When a quadcopter's arm is unlocked to fold, it should stay where it is put. A pin through the hinge both carries the arm and squeezes its friction washers. Distances are from the middle of the hinge's tongue, along the pin.

- Tongue: 6 mm wide, bore 5 mm, with a 1 mm washer on each side.
- Far ear: bored 5 mm up to 9 mm, then threaded M4.
- Near ear: bored 10.5 mm right through.
- Four nested disc springs, 10 mm across with a 5.2 mm bore, lie on the near washer. They give 1,300 N when squeezed to 2.06 mm.
- The squeeze is set at assembly, until the level arm holds itself up.
- A collar slides over the joint, so the pin must stay within 11 mm on the near side and 14.5 mm on the far side.
- If the lock is left open in flight: 840 N across the tongue.
- Outdoors; 800 a year.

The pin is a screw, a bearing and a spring seat at once. It is turned from stainless 303, which needs no coating on the sliding fits.

The 4.96 mm shank slips through tongue and far ear. The head is 10.46 mm across and fits the near ear's bore, so it supports the pin on that side while it presses the springs. With 840 N across the tongue, bending decides: about 1.8 N m on a section modulus of 12 mm³, or 150 MPa, to which the springs' pull adds 67 MPa.

The shank ends at 7 mm, while the plain bore runs on to 9 mm. The pin therefore never bottoms, and its whole pull goes into the springs. The M4 end reaches 14 mm, which gives 5 mm of thread. At 1,300 N its stress is 148 MPa.

The head begins 6.06 mm from the middle, over the squeezed springs, and is 4.2 mm high. That keeps it under the collar and leaves room for a 4 mm hexagon socket, 2.8 mm deep.

The part in CadQuery (millimetres):

```python
"""Hinge pin. z runs along the pin from the middle of the hinge's tongue, with the near ear on +z. It is screwed in, with threadlocker, until the level arm stays up by itself."""

import math

import cadquery as cq

LEAD = 0.5  # lead-in of the threaded tip
PIN_D = 5
PIN_HEAD_D = 10.5
PIN_FIT = 0.04
PIN_HEAD_L = 4.2
PIN_STEP_Y = -7
PIN_TIP_Y = -14
PIN_KEY = 4
PIN_KEY_L = 2.8
TONGUE_W = 6
WASHER_T = 1
FORK_Y = TONGUE_W / 2 + WASHER_T
DISC_T = 0.5
DISC_CONE = 0.25
DISC_SET = 0.19
DISCS = 4
PIN_HEAD_Y = FORK_Y + DISCS * DISC_T + DISC_CONE - DISC_SET


def half_section(points):
    """A turned outline of (along, diameter) points, ready to revolve about z."""
    return cq.Workplane("XZ").polyline([(d / 2, a) for a, d in points]).close()


head, shank, top = PIN_HEAD_D - PIN_FIT, PIN_D - PIN_FIT, PIN_HEAD_Y + PIN_HEAD_L
pin = half_section([(PIN_TIP_Y, 0), (PIN_TIP_Y, 3), (PIN_TIP_Y + LEAD, 4), (PIN_STEP_Y, 4), (PIN_STEP_Y + 0.48, shank), (PIN_HEAD_Y, shank), (PIN_HEAD_Y, head - 0.6), (PIN_HEAD_Y + 0.3, head),
                    (top - 0.3, head), (top, head - 0.6), (top, 0)]).revolve(360, (0, 0), (0, 1))
key = cq.Workplane("XY", origin=(0, 0, top)).polygon(6, PIN_KEY / math.cos(math.pi / 6)).extrude(-PIN_KEY_L)

result = pin.cut(key)
```
